What we're after is the weather cover over a drone's electronics, 100 a year, with no expensive tool. Datum: centre of the lower deck's top face, nose toward -y.

The deck's outline, one quarter: (79, 242), (193, 128), (193, 108), (174, 82). The cover surrounds it and must let water drain at the edge. The tallest items are a satellite receiver, 50 mm across and 97 mm high at (0, -160), and a flight controller 90 mm high in the middle, with wires about as high. The receiver must work through the cover.

Four arms leave along the diagonals, each 76 mm wide and 50 mm high from the deck up. Each has a collar 90 mm wide and 58 mm high, centred on the arm, whose inner face is 231.5 mm from the centre. Nylon brackets, 30 mm wide and 20 mm high, will be glued inside at nose, tail and both sides. Expect sun, rain and rotor wash.

Metal would blind the satellite receiver, so the cover is plastic, and ASA stands sunlight without paint. One sheet, vacuum formed over a raised tool, gives a 1.6 mm wall for the price of a simple tool.

The skirt leans in 3 degrees so that the part lifts off the tool. It is about 492 x 394 mm at the rim, which hangs 3 mm below the deck's top and leaves a gap for water. The roof is a barrel of 358 mm radius, 150 mm above the deck: it sheds rain, stiffens the thin sheet and clears the wires. A raised, facetted nose stands in a shallow trough; there are also side scoops and a small dimple in the roof.

Four notches are milled afterwards for the arms. They are about 80 mm wide at the skirt and end 0.5 mm above the arm, so the 90 x 58 mm collars cover their edges.

The model, in CadQuery:

```python
"""Canopy. Its origin is the middle of the rim, 3 mm below the deck's top face; the nose points to -y."""

import math
import cadquery as cq

ARM_ANGLES = (-45, 45, 135, 225)
CANOPY_WALL, CANOPY_DRAFT, CANOPY_EDGE, FACET_EDGE = 1.6, 3, 5, 3
CREASE_Z = 57
CANOPY_PLAN = [(79, 243), (194, 128), (194, 108), (175, 82)]  # one quarter, at the crease; the tail mirrors the nose
BARREL_TOP, BARREL_R = 153, 358
CHEEK = [(84, 172), (141, 104), (208, 56)]
TROUGH = [(46, -236), (90, -135), (96, -70), (84, -25)]
TROUGH_FLOOR = [(-240, 62), (-135, 115), (-25, 154)]
NOSE_TOP = [(0, -194, 166), (20, -194, 166), (80, -66, 141)]
NOSE = [NOSE_TOP, [(20, -194, 160), (82, -66, 143), (54, -182, 112)], [(20, -194, 160), (54, -182, 112), (36, -219, 80)],
        [(36, -219, 80), (82, -66, 143), (45, -220, 40)], [(0, -194, 160), (20, -194, 160), (36, -219, 80)], [(0, -50, 0), (9, -50, 0), (0, -55, 100)]]
NOSE_PANEL = [NOSE_TOP, [(0, -224, 75), (29, -224, 75), (14, -203, 159)], [(0, -203, 159), (14, -203, 159), (14, -195, 166)],
              [(29, -224, 75), (14, -203, 159), (19, -185, 159)], [(0, -160, 0), (9, -160, 0), (0, -165, 100)]]
SCOOP_FLOOR = [(175, 0, 82), (175, 80, 82), (122, 0, 105)]
SCOOP_LIP = [SCOOP_FLOOR, [(175, 74, 82), (133, 54, 100), (176, 84, 70)], [(174.5, 0, 57), (174.5, 9, 57), (173, 0, 82)], [(110, 0, 0), (110, 9, 0), (110, 0, 9)]]
SCOOP_HOOD = [(170, -92, 84), (133, -76, 113), (119, -5, 132), (120, 66, 131), (168, 112, 82)]
DIMPLE_Y, DIMPLE, DIMPLE_DEPTH = 88, (52, 14), 3
NOTCH_R, NOTCH_L, NOTCH_TOP = 243, 40, 53.5  # behind the arms' collars
SAW_D = 50


def whole(quarter):
    """A closed outline from its quarter, which runs from the y axis to the x axis."""
    half = quarter + [(x, -y) for x, y in reversed(quarter)]
    return half + [(-x, -y) for x, y in half]


def facets(faces, inside, inset, mirror_axis=None):
    """A convex body round the point inside, bounded by planes through three corners each."""
    body = cq.Workplane("XY", origin=inside).box(400, 400, 400)
    for face in faces:
        for side in (1, -1):
            a, b, c = (cq.Vector(*(v * (side if k == mirror_axis else 1) for k, v in enumerate(corner))) for corner in face)
            normal = (b - a).cross(c - a).normalized()
            if normal.dot(cq.Vector(*inside) - a) > 0:
                normal = normal * -1
            if side > 0 or (mirror_axis is not None and abs(normal.toTuple()[mirror_axis]) > 1e-9):
                plane = cq.Plane(a - normal * inset, b - a, normal)
                body = body.cut(cq.Workplane(plane).rect(2000, 2000).extrude(1000))
    return body


def bump(faces, inside, inset, mirror_axis):
    """A facetted body with rounded edges, which stands on the level of the crease."""
    above = cq.Workplane("XY", origin=(0, 0, CREASE_Z - 2 - inset)).rect(1000, 1000).extrude(500)
    return (
        facets(faces, inside, inset, mirror_axis)
        .intersect(above)
        .edges()
        .filter(lambda edge: edge.Center().z > CREASE_Z)
        .fillet(FACET_EDGE - inset)
    )


def skirt_plan(z, inset):
    """The skirt's outline at a height over the rim, set in from its outside."""
    by = (CREASE_Z - z) * math.tan(math.radians(CANOPY_DRAFT)) - inset / math.cos(math.radians(CANOPY_DRAFT))
    corners = [cq.Vector(x, y, z) for x, y in whole(CANOPY_PLAN)]
    plan = []
    for before, corner, after in zip(corners[-1:] + corners[:-1], corners, corners[1:] + corners[:1]):
        a, b = (corner - before).normalized(), (after - corner).normalized()
        plan.append(corner + (b - a) * (by / a.cross(b).z))
    return cq.Wire.makePolygon(plan, close=True)


def widened(arc_points, by):
    points = [cq.Vector(x, y, 0) for x, y in arc_points]
    arc = cq.Edge.makeThreePointArc(*points)
    center, scale = arc.arcCenter(), 1 + by / arc.radius()
    return [(center + (point - center) * scale).toTuple()[:2] for point in points]


def barrel_z(y):
    return BARREL_TOP - BARREL_R + math.sqrt(BARREL_R**2 - y**2)


def canopy_trough(inset):
    front, middle, back = widened(TROUGH_FLOOR, -inset)
    banks = [[(x0, y0, barrel_z(y0)), (x1, y1, barrel_z(y1)), (x0 + 6, y0, barrel_z(y0) + 10)] for (x0, y0), (x1, y1) in zip(TROUGH, TROUGH[1:])]
    return (
        cq.Workplane("YZ")
        .moveTo(*front)
        .threePointArc(middle, back)
        .lineTo(back[0], 175)
        .lineTo(front[0], 175)
        .close()
        .extrude(150, both=True)
        .intersect(facets(banks, (0, -130, 150), -inset, 0))
    )


def canopy_scoops(inset):
    hood = [[a, b, (a[0] + 3, 0.96 * a[1], a[2] - 12)] for a, b in zip(SCOOP_HOOD, SCOOP_HOOD[1:])]
    return facets([SCOOP_FLOOR, *hood], (160, 10, 110), -inset).mirror("YZ", union=True)


def canopy_body(inset):
    """The solid under the canopy's outside or, set in by its wall, under its inside."""
    skirt = cq.Workplane(obj=cq.Solid.makeLoft([skirt_plan(z, inset) for z in (-2 * inset, 180)], True))
    bumps = (
        bump(SCOOP_LIP, (150, 0, 70), inset, 1)
        .mirror("YZ", union=True)
        .union(bump(NOSE, (0, -150, 100), inset, 0))
        .union(bump(NOSE_PANEL, (0, -190, 110), inset, 0))
    )
    barrel = cq.Workplane("YZ", origin=(-250, 0, BARREL_TOP - BARREL_R)).circle(BARREL_R - inset).extrude(500)
    top, middle, hem = widened(CHEEK, inset)
    cheeks = (
        cq.Workplane("XZ")
        .moveTo(*top)
        .threePointArc(middle, hem)
        .lineTo(hem[0], -10)
        .lineTo(-hem[0], -10)
        .lineTo(-hem[0], hem[1])
        .threePointArc((-middle[0], middle[1]), (-top[0], top[1]))
        .close()
        .extrude(300, both=True)
    )
    recess_x = CANOPY_PLAN[-1][0]

    def soft(edge):
        x, y, z = edge.positionAt(0.5).toTuple()
        return z > 1 and (abs(y) > CANOPY_PLAN[2][1] + 12 or abs(x) < recess_x - 30) and abs(x) < CANOPY_PLAN[1][0] - 8

    dimple_plane = cq.Plane(
        cq.Vector(0, DIMPLE_Y, barrel_z(DIMPLE_Y) - DIMPLE_DEPTH - inset),
        cq.Vector(1, 0, 0),
        cq.Vector(0, DIMPLE_Y, barrel_z(DIMPLE_Y) - BARREL_TOP + BARREL_R),
    )
    dimple = cq.Workplane(dimple_plane).slot2D(DIMPLE[0] + inset, DIMPLE[1] + inset).extrude(10, taper=-40)
    return (
        skirt.intersect(barrel)
        .intersect(cheeks)
        .edges()
        .filter(soft)
        .fillet(CANOPY_EDGE - inset)
        .cut(canopy_trough(inset))
        .union(bumps)
        .cut(canopy_scoops(inset))
        .cut(dimple)
    )


notches = (
    cq.Workplane("XY")
    .polarArray(NOTCH_R, ARM_ANGLES[0], 360, len(ARM_ANGLES))
    .slot2D(NOTCH_L + SAW_D, SAW_D, 90)
    .extrude(NOTCH_TOP)
)

result = canopy_body(0).cut(canopy_body(CANOPY_WALL)).cut(notches)
```
